- Carries the tail of an unmanned aeroplane and is unplugged for transport after every outing.
- Datum: its front end, in mm.
- It slides into a socket with a bore of 44.83, as far as the socket's mouth at 177.
- The tail's pylon stands on top with two hollow pegs, 14.2 across, at 850 and 935. They are bonded in.
- A tail cap closes the boom; the tube may reach to 1037.
- The elevator's lead runs inside from the front end and leaves through the rear peg.
- Worst load, a hard landing at 42 g: the tail weighs 1.3 kg, centred 730 behind the socket's mouth. A fairing adds 0.25 kg, spread along the boom.
- Grit and rain get into the joint. 120 a year.

A plain drawn tube of 6061-T6, 44.45 × 1.5 mm, gives a hollow beam and a sliding fit in one piece of stock. It is sawn to 1,037 mm and drilled with two 14.5 mm holes for the pegs.

The 177 mm in the socket are four diameters, so the 0.38 mm of play allows little tilt. The tube still needs hard anodising, to keep aluminium from galling on aluminium when the joint is worked with grit in it.

The landing sets the wall. Tail, fairing and the tube's own weight bend it at the mouth by (1.3 × 0.73 + 0.72 × 0.43) × 412 = 520 N·m. With a section modulus of 2,100 mm³ that is about 250 MPa, against a yield near 275. The margin is thin and wants a drop test.

The peg holes lie far aft, where little bending is left.

The model, in FreeCAD:

```python
"""Boom tube."""

import FreeCAD as App
import Part
from FreeCAD import Vector

BOOM_TAIL = (2176, 43, 27)
BOOM_D = 44.45
BOOM_TUBE_WALL = 1.5
BOOM_X = 1135
PYLON_PEGS = (1985, 2070)
PEG_HOLE = 14.5


def bores(places, d, depth, above=1):
    """Holes down from the faces at those places."""
    return [
        Part.makeCylinder(d / 2, depth + above, place - Vector(0, depth, 0), Vector(0, 1, 0))
        for place in places
    ]


def tube(d, wall, length):
    outer = Part.makeCylinder(d / 2, length)
    inner = Part.makeCylinder(d / 2 - wall, length)
    return outer.cut(inner)


BOOM_END = BOOM_TAIL[0] - 4


def boom_tube_holes():
    return [Vector(0, BOOM_D / 2, x - BOOM_X) for x in PYLON_PEGS]


boom = tube(BOOM_D, BOOM_TUBE_WALL, BOOM_END - BOOM_X)
boom = boom.cut(bores(boom_tube_holes(), PEG_HOLE, 8))

result = boom
Part.show(result)
```
